Machine builders bolt their tools to this turning face of a swing unit. Heights are from the top of the fixed body below it; angles from the pinion's key.

- Tool face at 7.95 mm: four M4 on a 57.15 mm circle and four 3 mm dowel holes on 44.45 mm, both in line with the key. Nothing may stand proud.
- Bearing inner ring: bore 25.4 mm, 28.7 across, top at 3.5; the flange clamps it.
- Hub inside the ring: three M3 threads at radius 9.3, at 30, 150 and 270 degrees; top at 3.3.
- Pinion shank: 10.03 mm across, up to 6.2, with a 2 mm key reaching radius 5.8 and height 5.3.
- Fixed ring nut: 39.8 mm across, bore 32.2, up to 4.4.
- Fixed stop dowel: 5 mm across, radius 34.3, up to 5.2. It runs 90 degrees to each side of the key, each end adjustable by 5 from outside; blow 1 kN.
- Standing loads: 1,550 N push, 333 N pull, 22.6 N m tilt.
- 300 a year.

A disc 85.73 mm across and 7.65 mm thick starts 0.3 mm above the body. It is turned from a slice of 6061 bar, which keeps the moving mass low, and hard anodised against wear.

A recess 40.2 mm across passes over the ring nut. Inside it a boss, 27.2 mm across, lands on the bearing's inner ring. A 10.03 mm socket centres the disc on the shank, and a keyway clocks it. Three countersunk holes keep the clamp screws flush.

The dowel runs in an arc groove 5.4 mm wide and deep, long enough for 192 degrees. An M4 hole from the rim leads to each end of it for a stop screw, with an M3 hole across for locking.

The tool threads go right through, because a blind one would leave the tap no room. They don't stop a long screw: one that reaches in more than 7.95 mm meets the fixed body and jams the swing. So "M4, reach 7.5 max" is laser-marked on the tool face outside each thread, after anodising; the mark adds no height, and a screw that keeps to it ends 0.45 mm short of the body. The unit's instructions are to repeat the limit. The web over the recess is 3.3 mm, the place to watch under tilt.

The model, in OpenSCAD:

```openscad
/*
Flange. z = 0 is its underside, 0.3 above the fixed body's top; x points to the key.

MAIN_Z, MAIN_TOP, FLANGE_Z and ACTUATOR_H count from the body's base, 25.4 below its top.
*/

$fn = 96;
eps = 0.01;

CLEARANCE = 3.4;  // M3
POINT = 140;
LEAD = 0.3;  // lead-in and edge chamfer
SPOT_FACE = 7;  // a hole that enters the rim at a slant starts with a short, wider drill, from this far out
DOWEL_D = 3;
SLIP = 0.02;
DOWEL_LOOSE = DOWEL_D + SLIP;
BODY_D = 85.73;
ACTUATOR_H = 33.35;
BODY_R = BODY_D / 2;
MAIN_W = 4.762;
MAIN_Z = 24.15;
SWING = 180;
ADJUST = 5;  // each end can be set this far either way
SHANK_D = 10;
SHANK_PRESS = 0.03;  // ground to h6, it stays tight in the hub's H7 bore
KEYWAY_W = 2.03;  // in both hub and flange
KEYWAY_R = 6.1;
HUB_LIP_D = 27.2;
CLAMP_R = 9.3;
CLAMP_ANGLE = 30;
SINK_D = 6.72;  // ISO 10642 M3 head, just under its face
SINK_UNDER = 0.1;
FLANGE_Z = 25.7;
FLANGE_T = ACTUATOR_H - FLANGE_Z;
TOOL_CIRCLE = 57.15;  // four M4 and four 3 mm dowel holes
TOOL_DOWEL_CIRCLE = 44.45;
TOOL_DOWEL_DEPTH = 4;
RECESS_D = 40.2;
RECESS_DEPTH = 4.35;
SOCKET_D = SHANK_D + SHANK_PRESS;  // the socket is a locating fit on the pinion's shank, H7/h6
SOCKET_DEPTH = 2.9;
KEYWAY_DEPTH = 2;
STOP_Y = 33.7;
STOP_Z = 3;
STOP_MOUTH_D = 4.2;
STOP_MOUTH_X = -23.2;
STOP_R = 34.3;
STOP_DOWEL_D = 5;
TRACK_W = 5.4;  // arc groove for the stop dowel
TRACK_DEPTH = 5.4;
TRACK_OVERRUN = ADJUST + 1;
LOCK_X = -13;
SIDES = [-1, 1];

function point_length(d) = d / 2 / tan(POINT / 2);

// Holes start at z = 0 and go down.
module bored(d, depth) {
    translate([0, 0, -depth])
        cylinder(d = d, h = depth + eps);
}

module drilled(d, depth) {
    rotate_extrude()
        polygon([[0, eps], [0, -depth - point_length(d)], [d / 2, -depth], [d / 2, eps]]);
}

module sunk(d, size = LEAD) {
    translate([0, 0, -size])
        cylinder(r1 = d / 2, r2 = d / 2 + size + eps, h = size + eps);
}

function reamer_drill(d) = round((d - 0.2) * 10) / 10;

module reamed(d, depth) {
    bored(d, depth);
    drilled(reamer_drill(d), depth + 0.6);
    sunk(d);
}

function polar(r, angle) = [r * cos(angle), r * sin(angle)];

// The hole of an M3 countersunk screw.
module countersunk(depth) {
    bored(CLEARANCE, depth);
    sunk(CLEARANCE, SINK_UNDER + (SINK_D - CLEARANCE) / 2);
}

// The profile to revolve about z, from [diameter, z] corners.
module half_section(corners) {
    polygon([for (c = corners) [c[0] / 2, c[1]]]);
}

MAIN_TOP = MAIN_Z + MAIN_W;

// Points of an arc, without its last one, where the next arc starts.
function arc(r, start, end, n, at = [0, 0]) =
    [for (i = [0 : n - 1]) at + polar(r, start + (end - start) * i / n)];

module stop_track() {
    a = SWING / 2 + TRACK_OVERRUN;
    w = TRACK_W / 2;
    polygon(concat(
        arc(STOP_R + w, -a, a, 128),
        arc(w, a, a + 180, 48, polar(STOP_R, a)),
        arc(STOP_R - w, a, -a, 128),
        arc(w, 180 - a, 360 - a, 48, polar(STOP_R, -a))
    ));
}

BOSS_Z = MAIN_TOP - FLANGE_Z;
FLANGE_SECTION = [
    [0, FLANGE_T], [BODY_D - 2 * LEAD, FLANGE_T], [BODY_D, FLANGE_T - LEAD],
    [BODY_D, 0.1], [BODY_D - 0.2, 0], [RECESS_D, 0], [RECESS_D, RECESS_DEPTH],
    [HUB_LIP_D, RECESS_DEPTH], [HUB_LIP_D, BOSS_Z], [0, BOSS_Z]
];
CLAMP_SCREWS = [for (k = [0 : 2]) polar(CLAMP_R, CLAMP_ANGLE + 120 * k)];

module flange() {
    difference() {
        rotate_extrude($fn = 240)
            half_section(FLANGE_SECTION);

        // the pinion's shank centres it
        translate([0, 0, BOSS_Z])
            rotate([180, 0, 0]) {
                bored(SOCKET_D, SOCKET_DEPTH);
                sunk(SOCKET_D);
            }

        // keyway
        translate([0, 0, BOSS_Z - eps])
            linear_extrude(KEYWAY_DEPTH + eps)
                hull()
                    for (x = [KEYWAY_W / 2, KEYWAY_R])
                        translate([x, 0])
                            circle(d = KEYWAY_W);

        translate([0, 0, -eps])
            linear_extrude(TRACK_DEPTH + eps)
                stop_track();

        // tooling pattern
        translate([0, 0, FLANGE_T]) {
            for (angle = [0 : 90 : 270])
                rotate(angle) {
                    translate([TOOL_CIRCLE / 2, 0])
                        bored(4, FLANGE_T + eps);  // tapped through, as a blind thread 6 deep leaves the tap no room; a laser mark at each limits the screw's reach to 7.5
                    translate([TOOL_DOWEL_CIRCLE / 2, 0])
                        reamed(DOWEL_LOOSE, TOOL_DOWEL_DEPTH);
                }
            for (at = CLAMP_SCREWS)
                translate(at)
                    countersunk(FLANGE_T);
        }

        for (side = SIDES) {
            // stop screw
            translate([STOP_MOUTH_X, side * STOP_Y, STOP_Z])
                rotate([0, -90, 0]) {
                    cylinder(d = STOP_MOUTH_D, h = SPOT_FACE);
                    bored(4, -STOP_MOUTH_X - STOP_DOWEL_D / 2);
                }
            // its lock screws
            translate([LOCK_X, side * BODY_R, STOP_Z])
                rotate([-side * 90, 0, 0])
                    bored(3, BODY_R - STOP_Y);
        }
    }
}

flange();
```
